- Joins a hand crank to the eccentric hub that lifts a wafer comb, and turns a gate cam on the way.
- Datum: the outward face of the outer bearing.
- Outer bearing: 12 mm bore, 6 wide, inner ring 15.8 across. The inner bearing is the same size, 34.1 to 40.1 inward. A loose sleeve stands between them.
- Hub: blind 12 mm bore, 40.1 to 56.1 inward, with a 5 mm cross hole at 47.6.
- Cam: 15 mm bore, 0.4 to 10.4 outward, with a 5 mm cross hole at 5.4, square to the hub's.
- Crank arm: 12 mm thick, from 74.4 outward, held by a keyless locking bush of 10 mm bore.
- Sleeve, inner bearing and hub are slipped on from the inner end.
- The shaft passes a gap in the frame, 11 mm above and 13 below its axis.
- Load: 25 N on a knob at 143 mm radius, 99 outward.
- Wiped with isopropanol. 20 a year.

All the neighbours are round bores on one axis, so this is a turned shaft, 142 mm long, in stainless 303. It machines freely and needs no coating against isopropanol; it is passivated.

The middle is 15 mm thick. Its shoulder bears on the outer bearing's inner ring, which is 15.8 mm across, and doesn't touch the seal. The outer end steps down to 10 mm for the locking bush.

Only the outer bearing's seat is tight, at 12.005 mm. From there inward the shaft measures 11.98 mm, so that the sleeve slides on, and inner bearing and hub follow once the shaft is in its housing. A 1 mm taper leads the tight ring on.

Two 5 mm cross holes take the pins that drive hub and cam. The 10 mm end is the thinnest place: 25 x 143 = 3,575 Nmm over 196 mm³ gives 18 MPa of shear, far below what 303 bears.

The part in CadQuery (millimetres):

```python
"""Crank shaft. It stands on its inner end, with z outward; the brief's datum, the outer bearing's outward face, lies at z = 55.6."""

import cadquery as cq

CARRIAGE_HALF = 82
GUSSET_T = 8
GUSSET_Y = CARRIAGE_HALF + GUSSET_T
CRANK_Y = (-257, -245)
LOCK_BUSH_BORE = 10
HOUSING_Y = (-169, -GUSSET_Y)
WELL_Y = -132
BEARING_BORE = 12
BEARING_W = 6
BEARING_FLANGE_T = 1.5
BEARING_FLOAT = 0.1
BEARING_Y = (WELL_Y + BEARING_FLANGE_T, HOUSING_Y[0] - BEARING_FLANGE_T - BEARING_FLOAT)
SHAFT_D, SHAFT_END_Y, SLIP_FIT = 15, -115, 0.02
SHAFT_SEAT_D, SHAFT_END_D, SHAFT_SHANK_D = BEARING_BORE + 0.005, BEARING_BORE - SLIP_FIT, SHAFT_D - SLIP_FIT  # only the outer seat is tight, k5
HUB_D = 20
CROSS_PIN_D = 5
CROSS_PIN_Y = -123
GATE_CAM_T = 10
GATE_CAM_Y = -171

shoulder, arm, end = (SHAFT_END_Y - y for y in (BEARING_Y[1], CRANK_Y[1], CRANK_Y[0]))
seat = shoulder - BEARING_W
end_chamfer, shank_chamfer = 0.5, 0.2

# half section, as (radius, height)
profile = [
    (0, 0),
    (SHAFT_END_D / 2 - end_chamfer, 0),
    (SHAFT_END_D / 2, end_chamfer),
    (SHAFT_END_D / 2, seat - 1),  # the outer bearing's lead-in
    (SHAFT_SEAT_D / 2, seat),
    (SHAFT_SEAT_D / 2, shoulder),
    (SHAFT_SHANK_D / 2 - shank_chamfer, shoulder),
    (SHAFT_SHANK_D / 2, shoulder + shank_chamfer),
    (SHAFT_SHANK_D / 2, arm - shank_chamfer),
    (SHAFT_SHANK_D / 2 - shank_chamfer, arm),
    (LOCK_BUSH_BORE / 2, arm),
    (LOCK_BUSH_BORE / 2, end - end_chamfer),
    (LOCK_BUSH_BORE / 2 - end_chamfer, end),
    (0, end),
]
shaft = cq.Workplane("XZ").polyline(profile).close().revolve(360, (0, 0), (0, 1))

cross_pin_hole = (
    cq.Workplane("XZ", origin=(0, 0, SHAFT_END_Y - CROSS_PIN_Y))
    .circle(CROSS_PIN_D / 2)
    .extrude(HUB_D, both=True)
)
gate_pin_hole = (
    cq.Workplane("YZ", origin=(0, 0, SHAFT_END_Y - GATE_CAM_Y + GATE_CAM_T / 2))
    .circle(CROSS_PIN_D / 2)
    .extrude(HUB_D, both=True)
)

result = shaft.cut(cross_pin_hole).cut(gate_pin_hole)
```
